A weatherproof socket lid must shut by itself and press on its seal. Design the spring that does it.

Datum is the hinge axis, with a 4 mm pin on it. The spring sits in a pocket of the lid, 15.5 mm wide along the axis. One end pushes on the pocket's wall, 5.9 mm from the axis toward the socket with the lid shut; the wall reaches 6.7 mm above the axis. The other end rests in a slot of the housing, 2.4 x 1.3 mm, 6.9 mm to the right of the pocket's middle (seen from above, with the socket facing up and the hinge on its far side), 2.55 mm from the axis toward the socket, and open from 4.6 to 7.1 mm below the axis.

The shut lid needs at least 40 N mm. It opens to 100 degrees, where a finger 57 mm from the axis should feel 5 N at most. Outdoor use, 100,000 a year. Draw it fitted, with the lid at 92 degrees.

A torsion spring round the pin uses the space that is there. I choose 1 mm wire on a mean diameter of 5.4 mm, which leaves 0.2 mm all round the pin. With 13.2 turns at a pitch of 1.05 mm the coil is 14.9 mm long over the wire and fits the pocket.

Its rate is 190,000 x 1⁴ / (64 x 5.4 x 13.2) = 42 N mm per radian. Wound 70 degrees at rest, it gives 51 N mm on the shut lid. At 100 degrees open it gives 124 N mm, or 2.2 N at the finger.

That opening stresses the inside of the coil to about 1,450 MPa. This is high even for hard 301 wire, so the life must be tested; fewer turns would make it worse. Both legs are straight and 7 mm long: one reaches down into the slot, the other up the pocket's wall. The coiling machine bends it all in one pass.

The model, in build123d:

```python
"""Lid spring. z is the hinge axis and starts at the slot's leg; +x points toward the socket, +y up. HINGE_Y and POCKET_END are measured from the socket's middle."""

from math import acos, atan2, degrees, hypot
from build123d import *

BASE = (Align.CENTER, Align.CENTER, Align.MIN)
LID_OPEN = 92
HINGE_Y = 30.7
POCKET_END = 24.8
COIL_WIRE = 1
COIL_R = 2.7
COIL_TURNS = 13
COIL_PITCH = 1.05
COIL_LEG = 7
COIL_SHUT = degrees(acos((HINGE_Y - POCKET_END - COIL_WIRE / 2) / hypot(COIL_R, COIL_LEG)) - atan2(COIL_LEG, COIL_R))
COIL_ANGLE = 360 * COIL_TURNS + COIL_SHUT + LID_OPEN
COIL_L = COIL_PITCH * COIL_ANGLE / 360

with BuildPart() as spring:
    with BuildLine():
        coil = Helix(COIL_PITCH, COIL_L, COIL_R)
    with BuildSketch(Plane(coil @ 0, z_dir=coil % 0)):
        Circle(COIL_WIRE / 2)
    sweep(is_frenet=True)
    for end, turn, out in ((coil @ 0, 0, -1), (coil @ 1, COIL_ANGLE, 1)):  # straight legs
        with Locations(Pos(end) * Rot(0, 0, turn) * Rot(-90 * out, 0, 0) * Pos(0, 0, -0.1)):
            Cylinder(COIL_WIRE / 2 + 0.02, COIL_LEG + 0.1, align=BASE)

result = spring.part
```
